- Sets how far a power clamp opens: a fitter turns it with a 4 mm hexagon key from below, and it must then stay put.
- Datum: underside of the piston, z up (mm).
- Piston: 9.5 thick, cannot turn. It has a 10 mm reamed hole up to z 6.05, then a 20.5 mm counterbore to the top.
- Disc spring 20 × 10.2 in that counterbore; it gives 730 N at 0.95 high.
- O-ring 7.5 × 1.5 seals the hole.
- Brass nut below: M8 × 1, 5.5 long.
- Hollow piston rod above: M8 × 1 over its lowest 16 mm, free bore 8.5 beyond. It rests near z 9.5 at the widest setting and must move up 52.6.
- Thrust 626 N at 5 bar, 750 N at 6 bar, reversing each cycle.
- One per clamp, 800 clamps a year.

One turned piece of 42CrMo4 does the setting, the braking and the holding of the piston. Above the piston it is 72 mm long: a 2 mm relief, then M8 × 1 for 70 mm. The rod needs 52.6 mm of the 72 for travel plus 16 mm for its thread, so 2.6 mm is spare besides the 0.8 mm end chamfer.

A 13 mm collar presses the disc spring. The neck below it is 7.0 mm long, and the nut tightens against the neck's end. The spring is therefore always 0.95 mm high, however hard the nut is tightened. Its 730 N brakes the spindle with about 0.9 N m. At 6 bar the air pushes on the neck itself with 47 N of the 750 N, so the piston presses the spring with about 700 N and stays on the nut.

The neck is 9.96 mm in the 10 mm hole, with the O-ring groove at z 3. The key socket goes 4.5 mm into the foot and ends below that groove. Reliefs of 6.5 mm let both threads run out.

The model, in CadQuery:

```python
"""Spindle. Turns in the piston and screws into the rod: it sets the opening angle. A disc spring under its collar brakes it with about 0.9 N m."""

from math import cos, radians, tan
import cadquery as cq

PISTON_T = 9.5
COLLAR_D, COLLAR_T, NECK_D, SPINDLE_D, SPINDLE_L, KEY_AF = 13, 2.5, 10, 8, 72, 4
NUT_L = 5.5
RELIEF_W, FOOT_RELIEF_W, SPINDLE_RELIEF = 2, 1.5, 6.5


def turned(points):
    """A solid of revolution about Z from (diameter, z) points, closed along the axis."""
    outline = [(0, points[0][1]), *[(d / 2, z) for d, z in points], (0, points[-1][1])]
    return cq.Workplane("XZ").polyline(outline).close().revolve(360, (0, 0), (0, 1))


def groove(d, z0, z1):
    return cq.Workplane("XY", origin=(0, 0, z0)).circle(20).circle(d / 2).extrude(z1 - z0)


NECK = NECK_D - 0.04
NECK_SEAL_Z, NECK_SEAL_W, NECK_SEAL_D = 3, 2, 7.6
SPINDLE_TIP, SPINDLE_FOOT = PISTON_T + SPINDLE_L, -NUT_L
SPINDLE_UPPER = [(SPINDLE_D - 1.6, SPINDLE_TIP), (SPINDLE_D, SPINDLE_TIP - 0.8), (SPINDLE_D, PISTON_T), (COLLAR_D, PISTON_T), (COLLAR_D, PISTON_T - COLLAR_T)]
SPINDLE_LOWER = [(SPINDLE_D - 1.2, SPINDLE_FOOT), (SPINDLE_D, SPINDLE_FOOT + 0.6), (SPINDLE_D, 0), (NECK - 0.6, 0), (NECK, 0.5), (NECK, PISTON_T - COLLAR_T)]
KEY_DEPTH_IN = 4.5
KEY_DRILL_END = SPINDLE_FOOT + KEY_DEPTH_IN + 1
DRILL_POINT = 140

key_drill = (
    cq.Workplane("XZ")
    .moveTo(0, SPINDLE_FOOT)
    .lineTo(KEY_AF / 2, SPINDLE_FOOT)
    .lineTo(KEY_AF / 2, KEY_DRILL_END)
    .lineTo(0, KEY_DRILL_END + KEY_AF / 2 / tan(radians(DRILL_POINT / 2)))
    .close()
    .revolve(360, (0, 0), (0, 1))
)
key = (
    cq.Workplane("XY", origin=(0, 0, SPINDLE_FOOT))
    .polygon(6, (KEY_AF + 0.05) / cos(radians(30)))
    .extrude(KEY_DEPTH_IN)
)

spindle = (
    turned([*SPINDLE_LOWER, *reversed(SPINDLE_UPPER)])
    .cut(groove(SPINDLE_RELIEF, PISTON_T, PISTON_T + RELIEF_W))
    .cut(groove(SPINDLE_RELIEF, -FOOT_RELIEF_W, 0))
    .cut(groove(NECK_SEAL_D, NECK_SEAL_Z - NECK_SEAL_W / 2, NECK_SEAL_Z + NECK_SEAL_W / 2))
    .cut(key_drill)
    .cut(key)
)

result = spindle
```
